- Holds the spliced eye at the dead end of a lifting rope on a patient lift.
- Rope: 8 mm, textile. It comes up from a sheave below, where its centre line lies 25 mm to one side of the pin's axis.
- Pin: 12 mm diameter, horizontal, between two steel cheeks whose inner faces are 16 mm apart.
- Above: the underside of a beam, 34 mm over the pin's axis. The rope must pass between.
- Load: 660 N with a patient hanging, about 1,160 N if the patient drops into the belt. The eye hardly turns.
- Indoors, dry, no lubrication.
- One per machine, 50 a year.

The groove is sized to the rope's offset at the sheave below: 25 mm less half the rope gives a root of 42 mm diameter, over five times the rope. The loaded rope does not keep that offset at the pin: the eye turns until the rope pulls through the pin's axis, and the rope leans a little to reach it. The groove is 9 mm wide with a round bottom, so the 8 mm rope lies in it without being pinched. The flanges reach 58 mm, level with the outside of the rope, and leave 5 mm under the beam.

Pressure is low. At 1,160 N the 12.2 mm bore, 15.8 mm long, sees 1,160 / (12.2 x 15.8) = 6 MPa. Acetal bears that, runs dry on the steel pin and does not chafe a textile rope. The width leaves 0.1 mm to each cheek, so the eye stays central without spacers. All of it is turned from rod, with the outer edges chamfered 0.4 mm.

The model, in build123d:

```python
"""Thimble. The rope's eye is spliced round it."""

from build123d import *

LEAD_IN = 0.4
ROPE_D, FALL = 8, 25
SHEAVE_D = 58
SHEAVE_GROOVE = 4.5
SHEAVE_ROOT = 2 * FALL - ROPE_D
CHEEK_GAP = 16
PIN_D = 12
PIN_HOLE = PIN_D + 0.2
PLAY = 0.1


def section(corners):
    """Half section of a round piece, from (radius, z) or (radius, z, chamfer) corners."""
    points = []
    for before, here, after in zip(corners[-1:] + corners, corners, corners[1:] + corners[:1]):
        p = Vector(here[:2])
        points += [p + (Vector(q[:2]) - p).normalized() * here[2] for q in (before, after)] if len(here) > 2 else [p]
    return Plane.XZ * Face(Wire.make_polygon(points))


half = CHEEK_GAP / 2 - PLAY
with BuildPart() as thimble:
    revolve(section([(PIN_HOLE / 2, -half), (SHEAVE_D / 2, -half, LEAD_IN), (SHEAVE_D / 2, half, LEAD_IN), (PIN_HOLE / 2, half)]), Axis.Z)
    with BuildSketch(Plane.XZ):
        with Locations((SHEAVE_ROOT / 2 + SHEAVE_GROOVE + 5, 0)):
            SlotCenterToCenter(10, 2 * SHEAVE_GROOVE)
    revolve(axis=Axis.Z, mode=Mode.SUBTRACT)

result = thimble.part
```
